Please design the rail that carries one end of an oil-filled transformer tank; two go under each tank, 600 a year.

Measure from the rail's mid-length and from the ground. The tank's steel underside, 740 mm wide along the rail and flat over the middle 704 mm, is centred on it and will be welded on at a height of 120 to 150 mm. M16 anchors go down through the rail 410 mm either side of the middle. The core's feet press on the tank floor 200 mm either side, directly above the anchor line. An 8 mm gusset, 55 mm wide and 130 mm high, will be welded across each end of the rail.

Each rail carries 21.5 kN and may stand on rollers at the two anchor points only. Keep a factor of 1.5 against yield. Hooks of 20 mm bar must grip it near both ends to haul the unit sideways. It stands outdoors and is painted later. Overall length may not pass 1,000 mm.

The hard case is standing on rollers: 10.75 kN at each anchor point.

I use S235 channel on edge, 140 × 60 mm with 10 mm walls, sawn to 920 mm. Taking all the load at the core's feet, bending is 10.75 kN × 210 mm = 2.26 kNm. Over a section modulus of 93 cm³ that gives 24 MPa, so the beam isn't critical.

The lower flange and the web's foot are. The anchor holes lie 32 mm from the channel's back, 22 mm from the web's face. Over the 100 mm of flange centred on a hole, 10,750 × 22 / (100 × 10² / 6) = 142 MPa, against 157 allowed. With 8 mm walls it would be 242 MPa.

The web's foot has it harder, as the load stands 27 mm from the web's middle: 10,750 × 27 / (100 × 10² / 6) = 174 MPa, and 11 MPa of compression makes 185. The bare rail thus has a factor of only 1.27, and mustn't go on rollers before its end gussets are welded on. Of the 290 Nm at each anchor point, the web may take 243 Nm; the other 47 Nm put 47,000 / (8 × 55² / 6) = 12 MPa on the gusset.

The anchor holes are 18 mm, in the lower flange only; a spanner reaches them from the channel's open side. Two 25 mm holes in the web, 360 mm from the middle, take the hooks. Holes are drilled in a jig; the sawn ends have 0.3 mm chamfers.

The model, in build123d:

```python
"""Base channel, drawn on its back: x runs from mid-length, +y points down, and the ground is at y = 70."""

from build123d import *

DEBURR = 0.3  # the sawn ends are dressed with a flap disc
GAUGE, ANCHOR_D, ANCHOR_FROM_BACK = 820, 18, 32
BASE_H, BASE_LEG, BASE_WALL, BASE_L = 140, 60, 10, 920
HAUL_X, HAUL_D = 360, 25  # holes in the webs for hauling hooks
FROM_Y = (Align.CENTER, Align.MIN)


def channel(length, width, leg, wall):
    """A channel along x, lying on its back; no root radii or flange taper"""
    with BuildPart() as bar:
        with BuildSketch(Plane.YZ):
            Rectangle(width, leg, align=FROM_Y)
            with Locations((0, wall)):
                Rectangle(width - 2 * wall, leg, align=FROM_Y, mode=Mode.SUBTRACT)
        extrude(amount=length / 2, both=True)
    return bar.part


with BuildPart() as base:
    add(channel(BASE_L, BASE_H, BASE_LEG, BASE_WALL))
    chamfer(base.edges().filter_by(Plane.YZ), DEBURR)
    with BuildSketch(Plane.XZ), Locations((0, ANCHOR_FROM_BACK)), GridLocations(GAUGE, 0, 2, 1):
        Circle(ANCHOR_D / 2)
    extrude(amount=-BASE_H / 2, mode=Mode.SUBTRACT)
    with GridLocations(2 * HAUL_X, 0, 2, 1):
        Hole(HAUL_D / 2)

result = base.part
```
